This is the fixed body of a guided air cylinder; 1,200 a year. Datum: cylinder axis at the front face, x rearward, y sideways, z up.

- Two 12 mm guide rods at y ±38, each in two ball bushes 21 x 30 mm, end to end, held lengthways. Worst bush load 190 N.
- Cylinder flange 40 wide, 37 high, seated facing rearward at x 19. Its pilot is 26.7 mm across; two M5 screws at y, z (14, 14) and (-14, -14) reach 7 mm in. A 30 mm barrel runs rearward.
- End knock on the flange: 2.8 kN either way.
- Moving plates come to x -2.5 and x 68.5.
- Machine threads: two M8 from below at x 8, 44 apart, also passing M6 screws from above; M5 on 36 x 30 in each side and on 92 x 30 in front.
- M4 square nuts slide along top and underside.
- Room: 115 wide, 42 high. Indoors.

The section is constant apart from the opening for the cylinder, so the block is a 66 mm slice of a 6063 extrusion, 102 x 38 mm. The die forms the four T-slots, which would otherwise be milled on every piece.

Milling opens a 44 mm gap from the rear and leaves a 19 mm bridge. The flange has 2 mm of room on each side and pushes straight on the bridge in the forward knock.

Each bush bore is 21 mm wide and 62.7 mm deep from the front. It ends on a shoulder with a 16 mm passage for the rod, and a circlip in a 22 mm groove closes it. The outer wall beside the bush is 2.5 mm.

The 27 mm centre bore is also cut from the front, so one set-up fixes all three axes. The two mounting holes are 6.8 mm right through, tapped M8 for 15 mm from below, with an 11 mm counterbore on top that sinks an M6 head. Clear anodising protects the surface.

The model, in CadQuery:

```python
"""Guide block."""

import math
import cadquery as cq

EDGE = 0.3  # broken edges and the mouths of holes
LEAD_IN = 0.5
DRILL_POINT = 140
PITCH = {5: 0.8, 6: 1, 8: 1.25}  # ISO metric coarse
TAP_DRILL = {5: 4.2, 6: 5, 8: 6.8}
CHIP_ROOM = 1.75  # pitches of drilled hole under a blind thread
BLOCK_L, BLOCK_W, BLOCK_H, BLOCK_R = 66, 102, 38, 1
PROFILE_R = 0.4  # the extrusion's small corners
BLOCK_CHAMFER = 0.8  # round both ends, and on the inner corners of the legs
BRIDGE_T, LEG_GAP = 19, 44
CHANNEL_W, CHANNEL_DEPTH = 24, 1
T_SLOT_SPACING = 64
T_SLOT_MOUTH, T_SLOT_DEPTH = 5, 6
T_SLOT_LIP, T_SLOT_W = 2, 7.4  # for DIN 562 square nuts M4
GUIDE_SPACING = 76
NOSE_BORE = 27
ROD_PASSAGE = 16  # behind the ball bushes
CLIP_X, CLIP_GROOVE_D, CLIP_GROOVE_W = 1.5, 22, 1.1  # DIN 472 for a bore of 21
BUSH_END_PLAY = 0.1
BOLT_X, BOLT_SPACING = 8, 44
BOLT_CBORE_D, BOLT_CBORE_DEPTH = 11, 6.5  # ISO 4762 M6 from above
BOLT_THREAD, BOLT_THREAD_DEPTH = 8, 15  # M8 from below
MOUNT_THREAD, MOUNT_ROWS = 5, 30
SIDE_HOLE_SPACING, FACE_HOLE_SPACING = 36, 92
SIDE_HOLE_DEPTH, FACE_HOLE_DEPTH = 12, 8
FLANGE_SCREW = 5
FLANGE_SCREW_OFFSET = 14
FLANGE_THREAD_DEPTH = 8.4
BALL_BUSH_D = 21
BALL_BUSH_L = 30
BUSH_X = CLIP_X + CLIP_GROOVE_W
BUSH_BORE_DEPTH = BUSH_X + 2 * BALL_BUSH_L + BUSH_END_PLAY
FLANGE_SCREWS = [(side * FLANGE_SCREW_OFFSET, side * FLANGE_SCREW_OFFSET) for side in (1, -1)]  # y, z: on a diagonal


def point_length(d):
    return d / 2 / math.tan(math.radians(DRILL_POINT / 2))


def drilled_depth(thread, depth):
    return depth + CHIP_ROOM * PITCH[thread]


def hole_form(*steps):
    """A hole that goes down from the origin, through steps (diameter, depth)."""
    points = [(0, 0), *[(d / 2, -depth) for d, depth in steps]]
    if points[-1][0] > 0:
        points.append((0, points[-1][1]))
    return cq.Workplane("XZ").polyline(points).close().revolve(360, (0, 0, 0), (0, 1, 0))


def chamfered(d, depth, chamfer_size=EDGE):
    """The steps of a plain hole with a chamfered mouth."""
    return (d + 2 * chamfer_size, 0), (d, chamfer_size), (d, depth)


def tapped_hole(thread, depth):
    core, drilled = TAP_DRILL[thread], drilled_depth(thread, depth)
    return hole_form(*chamfered(thread, depth), (core, depth), (core, drilled), (0, drilled + point_length(core)))


def facing_front(x):
    return cq.Workplane(cq.Plane((x, 0, 0), (0, -1, 0), (-1, 0, 0)))


def facing_rear(x):
    return cq.Workplane("YZ", origin=(x, 0, 0))


def facing_side(x, y):
    return cq.Workplane(cq.Plane((x, y, 0), (1, 0, 0), (0, math.copysign(1, y), 0)))


def facing_up(x, z):
    return cq.Workplane(cq.Plane((x, 0, z), (1, 0, 0), (0, 0, math.copysign(1, z))))


def placed(form, points):
    """Copies of a hole form at the points of a workplane."""
    return points.eachpoint(lambda loc: form.val().moved(loc), True)


def rounded_bar():
    return cq.Workplane("YZ").rect(BLOCK_W, BLOCK_H).extrude(BLOCK_L).edges("|X").fillet(BLOCK_R)


def block_extrusion():
    """The extrusion of the guide block, without its bores."""
    return (
        rounded_bar()
        .rarray(1, BLOCK_H - CHANNEL_DEPTH, 1, 2)
        .rect(CHANNEL_W, CHANNEL_DEPTH)
        .cutBlind(BLOCK_L)
        .rarray(T_SLOT_SPACING, BLOCK_H - T_SLOT_LIP, 2, 2)
        .rect(T_SLOT_MOUTH, T_SLOT_LIP)
        .cutBlind(BLOCK_L)
        .rarray(T_SLOT_SPACING, BLOCK_H - T_SLOT_LIP - T_SLOT_DEPTH, 2, 2)
        .rect(T_SLOT_W, T_SLOT_DEPTH - T_SLOT_LIP)
        .cutBlind(BLOCK_L)
        .edges("|X")
        .filter(lambda e: abs(e.Center().y) < GUIDE_SPACING / 2)
        .fillet(PROFILE_R)
    )


def block_envelope():
    """The block's outside, with its chamfered ends and the opening between its legs."""
    wall, mouth = LEG_GAP / 2, LEG_GAP / 2 + BLOCK_CHAMFER
    side = [(BRIDGE_T, wall), (BLOCK_L - BLOCK_CHAMFER, wall), (BLOCK_L, mouth)]
    opening = (
        cq.Workplane("XY")
        .polyline([*side, *[(x, -y) for x, y in reversed(side)]])
        .close()
        .extrude(BLOCK_H, both=True)
    )
    return rounded_bar().faces("<X or >X").edges().chamfer(BLOCK_CHAMFER).cut(opening)


bush_bore = hole_form(
    *chamfered(BALL_BUSH_D, CLIP_X),
    (CLIP_GROOVE_D, CLIP_X),
    (CLIP_GROOVE_D, BUSH_X),
    (BALL_BUSH_D, BUSH_X),
    (BALL_BUSH_D, BUSH_BORE_DEPTH),
    (ROD_PASSAGE, BUSH_BORE_DEPTH),
    (ROD_PASSAGE, BLOCK_L),
)
nose_bore = hole_form(*chamfered(NOSE_BORE, BRIDGE_T - LEAD_IN, LEAD_IN), (NOSE_BORE + 2 * LEAD_IN, BRIDGE_T))
bolt_hole = hole_form(
    *chamfered(BOLT_CBORE_D, BOLT_CBORE_DEPTH),
    (TAP_DRILL[BOLT_THREAD], BOLT_CBORE_DEPTH),
    (TAP_DRILL[BOLT_THREAD], BLOCK_H),
)
bolt_thread = hole_form(*chamfered(BOLT_THREAD, BOLT_THREAD_DEPTH))
face_hole, side_hole = tapped_hole(MOUNT_THREAD, FACE_HOLE_DEPTH), tapped_hole(MOUNT_THREAD, SIDE_HOLE_DEPTH)
flange_hole = tapped_hole(FLANGE_SCREW, FLANGE_THREAD_DEPTH)

block = (
    block_extrusion()
    .intersect(block_envelope())
    .cut(placed(nose_bore, facing_front(0).pushPoints([(0, 0)])))
    .cut(placed(bush_bore, facing_front(0).rarray(GUIDE_SPACING, 1, 2, 1)))
    .cut(placed(face_hole, facing_front(0).rarray(FACE_HOLE_SPACING, MOUNT_ROWS, 2, 2)))
    .cut(placed(flange_hole, facing_rear(BRIDGE_T).pushPoints(FLANGE_SCREWS)))
    .cut(placed(bolt_hole, facing_up(BOLT_X, BLOCK_H / 2).rarray(1, BOLT_SPACING, 1, 2)))
    .cut(placed(bolt_thread, facing_up(BOLT_X, -BLOCK_H / 2).rarray(1, BOLT_SPACING, 1, 2)))
)
for side in (-1, 1):
    side_points = facing_side(BLOCK_L / 2, side * BLOCK_W / 2).rarray(SIDE_HOLE_SPACING, MOUNT_ROWS, 2, 2)
    block = block.cut(placed(side_hole, side_points))

result = block
```
